The head of a bench dispenser leans about a horizontal shaft and is locked there by hand; this part joins the two. The shaft is 15.96 mm in diameter, with 40.1 mm free between its shoulder and a retaining ring. From its axis, the head's plate lies 37 mm ahead, where it has a recess 1 mm deep and 28.1 high, centred 2 mm below the axis, and M3 clearance holes at 9.5 mm left and right, 8 mm above and 12 below. The lock must hold 10 N m when a needle lands on the work. Output is 200 a year.

The torque decides the clamp. Two M4 screws at 2 N m pull about 5 kN together, and on a 16 mm shaft friction holds 0.15 × 5,000 × 0.016 = 12 N m. That is enough for 10, with little over, so the screws must be properly tight.

The block is 6061, milled, 40 mm wide to fill the shaft's seat and 28 high to key into the plate's recess. The recess takes the upward push, so the four M3 screws mainly pull, in threads 8 mm deep.

The bore is reamed to 16 mm. Behind it a 1.5 mm slit runs out to the rear face, and the M4 screws cross it 14 mm behind the axis, from above, where a key reaches them. They thread into the lower jaw, the thicker of the two. Black anodise protects the block from wiping.

The part in CadQuery (millimetres):

```python
"""Tilt clamp. The shaft's axis runs along x at y = 48, z = -15; the head's plate lies toward -y, and z points up along it."""

import cadquery as cq

PITCH = {2: 0.4, 2.5: 0.45, 3: 0.5, 4: 0.7, 5: 0.8, 6: 1}
CLEAR = {2.5: 2.9, 3: 3.4, 4: 4.5, 5: 5.5, 6: 6.6}
LEAD_IN = 0.5
SLIT = 1.5
PIVOT = (48, -15)  # the shaft's axis (y, z)
PIVOT_D = 16
CLAMP_W, CLAMP_Y, CLAMP_MID, CLAMP_H, CLAMP_TAP = 40, (10, PIVOT[0] + 20), -17, 28, 8
CLAMP_SCREWS = [(x, PIVOT[0] + 14) for x in (-10, 10)]
BACK_SCREWS = [(x, CLAMP_MID + z) for x in (-9.5, 9.5) for z in (-10, 10)]


def tap(body, size, depth):
    """A blind tapped hole, drilled three pitches deeper."""
    return body.cboreHole(size - PITCH[size], size, depth, depth + 3 * PITCH[size])


CLAMP_TOP = CLAMP_MID + CLAMP_H / 2

clamp = (
    cq.Workplane("XY", origin=(0, CLAMP_Y[0], CLAMP_MID))
    .box(CLAMP_W, CLAMP_Y[1] - CLAMP_Y[0], CLAMP_H, centered=(True, False, True))
    .copyWorkplane(cq.Workplane("YZ", origin=(CLAMP_W / 2, 0, 0)))
    .pushPoints([PIVOT])
    .hole(PIVOT_D)
    .edges("%CIRCLE")
    .chamfer(LEAD_IN)
)

slit = cq.Workplane("XY", origin=(0, *PIVOT)).box(
    CLAMP_W, CLAMP_Y[1] - PIVOT[0], SLIT, centered=(True, False, True)
)
clamp = clamp.cut(slit)

clamp = (
    clamp.copyWorkplane(cq.Workplane("XY", origin=(0, 0, CLAMP_TOP)))
    .pushPoints(CLAMP_SCREWS)
    .cboreHole(4, CLEAR[4], CLAMP_TOP - PIVOT[1])
)

clamp = tap(
    clamp.copyWorkplane(cq.Workplane("XZ", origin=(0, CLAMP_Y[0], 0))).pushPoints(BACK_SCREWS),
    3,
    CLAMP_TAP,
)

result = clamp
```
